The mains power supply of a plate washer must stand clear of the floor, where spilt liquid could reach it.

Datum: centre of the mounting place on the steel floor; x across, z up.
- Floor: M4 threads at x ±59, y 0.
- Supply: a closed box 99 mm wide (x), 97 mm deep and 30 mm high, 0.25 kg. M3 threads in its underside at x -28 and x 27, y 0, 5 mm deep.
- Liquid can stand up to 11.5 mm above the floor before it drains elsewhere. The supply's underside must be above that.
- The supply must come out for service with a screwdriver from above.
- Room: 140 mm across, 100 mm deep, 50 mm high with the supply.
- 1,000 a year.

Liquid may stand 11.5 mm deep, so I put the supply's underside at 16 mm, 4.5 mm above it. A hat-shaped strip of 1.5 mm stainless does this in one piece, laser-cut and folded four times. Stainless needs no coating where it may get wet.

The top is about 97 mm wide and 60 mm deep, and the box overhangs it by 18.5 mm at front and back. The supply is screwed on from below first, through two 3.4 mm holes; there are 14.5 mm under the top, so the screw heads stay clear of the floor.

The feet run 18 mm outwards. Their 4.5 mm holes lie 9.5 mm beyond the sides of the box, so a screwdriver reaches the floor screws from above and bridge and supply come out together. At 0.25 kg the load is slight, and the sheet needs no ribs.

The model, in OpenSCAD:

```openscad
// Supply bridge. Bears the mains supply clear of the floor.

$fn = 96;

RIM = 24;
BASE_T = 2;
THIN = 1.5;
THICK = 3;
FLOOR = RIM + BASE_T;
DRY_Z = RIM + 18;
SUPPLY_HOLES = [[-28, 0], [27, 0]];
BRIDGE = [96, 60];
BRIDGE_FOOT = 18;
BRIDGE_HOLES = [for (side = [-1, 1]) [side * (BRIDGE[0] / 2 + 11), 0]];
CLEAR_3 = 3.4;
CLEAR_4 = 4.5;

x = BRIDGE[0] / 2;
low = THIN / 2;
high = DRY_Z - FLOOR - THIN / 2;

// Everything below the upper skin of the sheet, with its bends rounded.
// It runs past the feet and below the floor, where the section is cut off.
module under_skin(t, r) {
    margin = 20;
    end = x + BRIDGE_FOOT + margin;
    offset(r = -r) offset(delta = r)
        offset(r = r + t) offset(delta = -r - t)
            polygon([
                [-end, -margin],
                [-end, low + t / 2],
                [-x - t / 2, low + t / 2],
                [-x - t / 2, high + t / 2],
                [x + t / 2, high + t / 2],
                [x + t / 2, low + t / 2],
                [end, low + t / 2],
                [end, -margin]
            ]);
}

// The section of a sheet t thick, with inside radius r.
module bent(t, r) {
    intersection() {
        difference() {
            under_skin(t, r);
            offset(r = -t) under_skin(t, r);
        }
        translate([-x - BRIDGE_FOOT, -1])
            square([2 * (x + BRIDGE_FOOT), high + t + 2]);
    }
}

// Holes through a sheet whose middle is at height z.
module holes(z, points, d) {
    for (p = points)
        translate([p[0], p[1], z])
            cylinder(d = d, h = 4 * THICK, center = true);
}

difference() {
    rotate([90, 0, 0])
        linear_extrude(height = BRIDGE[1], center = true)
            bent(THIN, THIN);
    holes(high, SUPPLY_HOLES, CLEAR_3);
    holes(low, BRIDGE_HOLES, CLEAR_4);
}
```
